Front frame of a mains-powered laboratory detector with a case 260 mm wide and 243 high, 1,000 a year. In mm from case front (x), middle (y, left positive) and bench (z), it meets a steel wall at x 47 with M4 threads at (±111.5,143) and (111.5,19), leaves the flow cell open below z 150, clear of its cover's seal at y −9 to 68 and of a drip tray at y −101 to 1, and hangs a 17 mm deep door on 4 mm pins at x 11, y −125, whose magnet pulls with 14 N on a 9 × 14 × 2 mm plate facing x 19 at (123.4,81). Above sit a 229 × 45 mm keypad, 28 keys pitched 16 in rows at z 167.5 and 182.5, pressed with 3 N against a board at x 9.5, and a 3 mm pane on 0.25 mm film before the 156 × 18 mm window of a display at z 220, whose board seats at x 14.6 on four screws 175 × 26.5 mm apart; each side takes a 22 mm wide clip-in tubing cover centred at x 35.4, barbed at z 40 and 210, with tubes leaving left and a drain spout right.

Keys, display, door hinge and tubing channels all need places in one front, so one moulding carries them. ABS V0 suits it because the case holds mains parts. Main walls are 2.5 mm with 0.6° draft, and their inside corners are rounded to 1.25 mm.

The mould opens front to back. The two side channels, 23 mm wide and about 10 mm deep, are open at the back, so the rear half forms them, and side slides only pierce the windows for barbs, tubes and spout. The 4.2 mm hinge holes run upright, across both movements, and are drilled after moulding.

The keypad lies in a 0.5 mm recess over 9 mm holes, one for each key. Five posts between the rows, 48 mm apart, take the screws that hold the key board against the 3 N of a finger. The pane's recess is 3.25 mm deep, the pane plus its film.

A flange at the back carries three screw lugs and is stiffened by two gussets. The strike plate lies flush in a 2 mm pocket, with a boss behind it for its screw.

CAD program (CadQuery, mm):

```python
"""Bezel."""

from math import radians, tan
import cadquery as cq

X, Y, Z = cq.Vector(1, 0, 0), cq.Vector(0, 1, 0), cq.Vector(0, 0, 1)
SIDES = (-1, 1)


def about(middle, size):
    return middle - size / 2, middle + size / 2


HALF = 130
SKIRT = 8
TOP = 243
FOOT_H = 10
FRAME_T = 1.2
FRONT = 47  # face of the chassis' front wall
DECK = FOOT_H + FRAME_T
SPARE_HOLES = [(89, 18.5), (-111, 18.5)]  # spare holes in the steel wall, left open by the back flange
BEZEL_SCREWS = [(111.5, 143), (-111.5, 143), (111.5, 19)]
TRAY_Y = (-101, 1)
DRAFT, WALL = 0.6, 2.5
ROOT = WALL / 2
SLOPE = tan(radians(DRAFT))
BROW, JAMB, CHEEK, ROOM, CHANNEL = 150, 19, 24, 117.5, 120
FLANGE_X = FRONT - WALL
HINGE = (11, -125)
DOOR_Z = (13.2, 149.3)
HINGE_D = 4
HINGE_PLAY = HINGE_D + 0.2
HINGE_WASHER = 0.8
HINGE_TOP = BROW + 6
GUSSET_Y, GUSSET_Z, GUSSET = -58, 84, (18, 4, 1.2)  # length, height, thickness
CATCH = (123.4, 81)
STRIKE = (9, 14, 2)
STRIKE_BOSS = 6
STRIP_X = 35.4
BARBS_Z = (40, 210)
BARB_X = 8.1
PASSAGE_X, PASSAGE_Z = (26.5, FLANGE_X - 0.5), (10.8, 33)
KEY_ROWS = (182.5, 167.5)
KEY_PITCH = 16
KEYS = [((6.5 - k) * KEY_PITCH, z) for z in KEY_ROWS for k in range(14)]
KEYPAD_W = 229
KEYPAD_Z = (152.5, 197.5)
KEYPAD_SEAT = 0.5
KEY_BOARD_X = 9.5
KEY_SCREWS = [(k * 3 * KEY_PITCH, sum(KEY_ROWS) / 2) for k in range(-2, 3)]
PANE_Z, PANE_T, MASK_T, LCD_WINDOW = 198, 3, 0.25, (156, 18)
LCD_X, LCD_Z, LCD_PITCH = 14.6, 220, (175, 26.5)  # 40 x 2 characters
LCD_SCREWS = [(a * LCD_PITCH[0] / 2, LCD_Z + b * LCD_PITCH[1] / 2) for a in SIDES for b in SIDES]
CAP_Y = (-8, 67)
CAP_SEAL = 1


def block(xs, ys, zs):
    middle = tuple(sum(span) / 2 for span in (xs, ys, zs))
    return cq.Workplane("XY", origin=middle).box(*(abs(b - a) for a, b in (xs, ys, zs)))


def drafted(xs, ys, zs, axis=0):
    """A block that has its size at the first limit on the axis, and narrows by the draft toward the second."""
    spans = [xs, ys, zs]
    (start, end), u, v = spans[axis], spans[(axis + 1) % 3], spans[(axis + 2) % 3]
    way, across = (X, Y, Z)[axis], (X, Y, Z)[(axis + 1) % 3]
    middle = way * start + across * (sum(u) / 2) + way.cross(across) * (sum(v) / 2)
    return (
        cq.Workplane(cq.Plane(middle, across, way * (end - start)))
        .rect(abs(u[1] - u[0]), abs(v[1] - v[0]))
        .extrude(abs(end - start), taper=DRAFT)
    )


def hollow(xs, ys, zs, r=ROOT):
    """A drafted pocket that is open at the first x, with round corners and a round foot to its walls."""
    return drafted(xs, ys, zs).edges().filter(lambda e: abs(e.Center().x - xs[0]) > r).fillet(r)


def tubing_channel(side):
    """Its floor has draft toward the back, and its cheek toward the side."""
    floor, out = CHANNEL + SLOPE * (FRONT - CHEEK), 30
    return (
        cq.Workplane("XY", origin=(0, 0, -out))
        .polyline([
            (FRONT, side * CHANNEL),
            (CHEEK, side * floor),
            (CHEEK - SLOPE * out, side * (floor + out)),
            (FRONT, side * (floor + out)),
        ])
        .close()
        .extrude(TOP + 2 * out)
        .edges(cq.selectors.NearestToPointSelector((CHEEK, side * floor, TOP / 2)))
        .fillet(ROOT / 2)  # clears the tubing cover's leg
    )


def bezel_windows(side):
    """For the tubing cover's barbs, and for the tubes on the left or the tray's spout on the right."""
    ys = (side * (ROOM - 1), side * (CHANNEL + 1))
    return [(about(STRIP_X, 2 * BARB_X + 0.2), ys, about(z, 6)) for z in BARBS_Z] + [(PASSAGE_X if side > 0 else (PASSAGE_X[0], FRONT), ys, PASSAGE_Z)]


ceiling, notch = BROW + SLOPE * (FLANGE_X - JAMB), (CAP_Y[0] - CAP_SEAL - 0.5, CAP_Y[1] + CAP_SEAL + 0.5)

part = drafted((FRONT, 0), about(0, 2 * (HALF + SLOPE * (FRONT - CHEEK))), (SKIRT, TOP))

# the bay, round at its back and its upper corners
bay = (
    drafted(
        (-1, FLANGE_X),
        about(0, 2 * (ROOM + SLOPE * (FLANGE_X + 1))),
        (DECK - SLOPE * (FLANGE_X + 1), BROW + SLOPE * (FLANGE_X + 1)),
    )
    .edges()
    .filter(lambda e: e.Center().x > FLANGE_X - 1 or (e.Center().x > 0 and e.Center().z > BROW))
    .fillet(ROOT)
)
part = (
    part.cut(bay)
    .cut(drafted((-1, JAMB), (-HALF - 5, HALF + 5), (DOOR_Z[0] - HINGE_WASHER - 0.15, ceiling + SLOPE * (JAMB + 1))))  # the door's room
    .cut(drafted((-1, JAMB), (ROOM, HALF + 5), (0, 14)))  # the sill ends short of both sides
    .cut(drafted((-1, JAMB), (-121, -ROOM), (0, 14)))
    .cut(block((-1, 2), (-HALF, HALF), (0, 14)))
    .cut(block((-1, 5.5), (-HALF - 1, -119), (0, 14)))  # hinge lug
    .cut(hollow((FRONT, PANE_T + WALL), (-ROOM, ROOM), (BROW + WALL, TOP - WALL)))  # room for the display
    .cut(hollow((FRONT, WALL), (-ROOM, ROOM), (BROW + WALL, PANE_Z - WALL)))  # and for the keys
)
for s in SIDES:
    part = part.cut(tubing_channel(s))
    part = part.cut(hollow((FRONT, WALL), (s * CHANNEL, s * (HALF - 2)), (BROW + WALL, TOP - WALL)))
    for zs in [(15, 72), (90, BROW - 2)] if s > 0 else [(15, 80), (82, BROW - 2)]:
        part = part.cut(hollow((JAMB, JAMB + WALL), (s * CHANNEL, s * (HALF - WALL)), zs, ROOT / 2))
    for window in bezel_windows(s):
        part = part.cut(block(*window))

# the back flange's opening, with three screw lugs
flange = cq.Workplane("YZ", origin=(FRONT, 0, 0))
flange_depth = -WALL - ROOT
lugs = (
    flange.pushPoints([(y + 3 * (1 if y > 0 else -1), z + 3 * (1 if z > 80 else -1)) for y, z in BEZEL_SCREWS])
    .rect(22, 22)
    .extrude(flange_depth)
    .edges("|X")
    .fillet(6)
)
opening = (
    flange.polyline([
        (-ROOM - 1, DECK), (TRAY_Y[1] + 1.5, DECK), (TRAY_Y[1] + 1.5, 18.5), (116, 18.5), (116, 146), (notch[1], 146), (notch[1], BROW),
        (notch[0], BROW), (notch[0], 146), (-116, 146), (-116, PASSAGE_Z[1]), (-ROOM - 1, PASSAGE_Z[1]),
    ])
    .close()
    .extrude(flange_depth)
    .cut(lugs)
    .union(flange.pushPoints(BEZEL_SCREWS).circle(2.5).extrude(flange_depth))
    .union(flange.pushPoints(SPARE_HOLES[:1]).circle(3).extrude(flange_depth))
)
part = part.cut(opening)

for root, down in (((FLANGE_X, GUSSET_Y, BROW), -Z), ((FLANGE_X, -ROOM, GUSSET_Z), Y)):  # gussets of the back flange
    part = part.union(
        cq.Workplane(cq.Plane(root, -X, down.cross(X)))
        .polyline([(0, -1), (GUSSET[0], -1), (GUSSET[0], -0.3), (0, GUSSET[1] if down.z else ROOM - 116)])
        .close()
        .extrude(GUSSET[2] / 2, both=True)
    )

part = (
    part.cut(block((0, KEYPAD_SEAT), about(0, KEYPAD_W + 0.4), (KEYPAD_Z[0] - 0.2, PANE_Z)))
    .cut(block((0, PANE_T + MASK_T), about(0, KEYPAD_W + 0.4), (PANE_Z - 0.2, TOP)))
    .cut(block((0, PANE_T + WALL), *map(about, (0, LCD_Z), LCD_WINDOW)))
    .cut(cq.Workplane("YZ").pushPoints(KEYS).circle(9 / 2).extrude(WALL))
)
for places, x0, x1 in ((KEY_SCREWS, WALL, KEY_BOARD_X), (LCD_SCREWS, PANE_T + WALL, LCD_X)):
    for y, z in places:
        part = part.union(cq.Solid.makeCone(3 + SLOPE * (x1 - x0), 3, x1 - x0, cq.Vector(x0, y, z), X))
    part = part.cut(cq.Workplane("YZ", origin=(x1, 0, 0)).pushPoints(places).circle(2.3 / 2).extrude(WALL - KEY_BOARD_X))

part = (
    part.union(drafted((CHEEK - 1, CHEEK + STRIKE_BOSS), (CHANNEL - 1, CATCH[0] + 3), about(CATCH[1], STRIKE_BOSS), 1))  # boss of the strike plate
    .cut(block((JAMB, JAMB + STRIKE[2]), (ROOM, CATCH[0] + STRIKE[0] / 2 + 0.2), about(CATCH[1], STRIKE[1] + 0.4)))
    .cut(cq.Workplane("YZ", origin=(JAMB, *CATCH)).circle(2 / 2).extrude(12))
    .union(drafted((WALL, HINGE[0] + 5), (1 - HALF, 1 - CHANNEL), (BROW + 1, HINGE_TOP)))  # seat of the upper hinge pin
    .cut(cq.Workplane("XY", origin=(*HINGE, 0)).circle(HINGE_PLAY / 2).extrude(HINGE_TOP + 1))
)

result = part
```
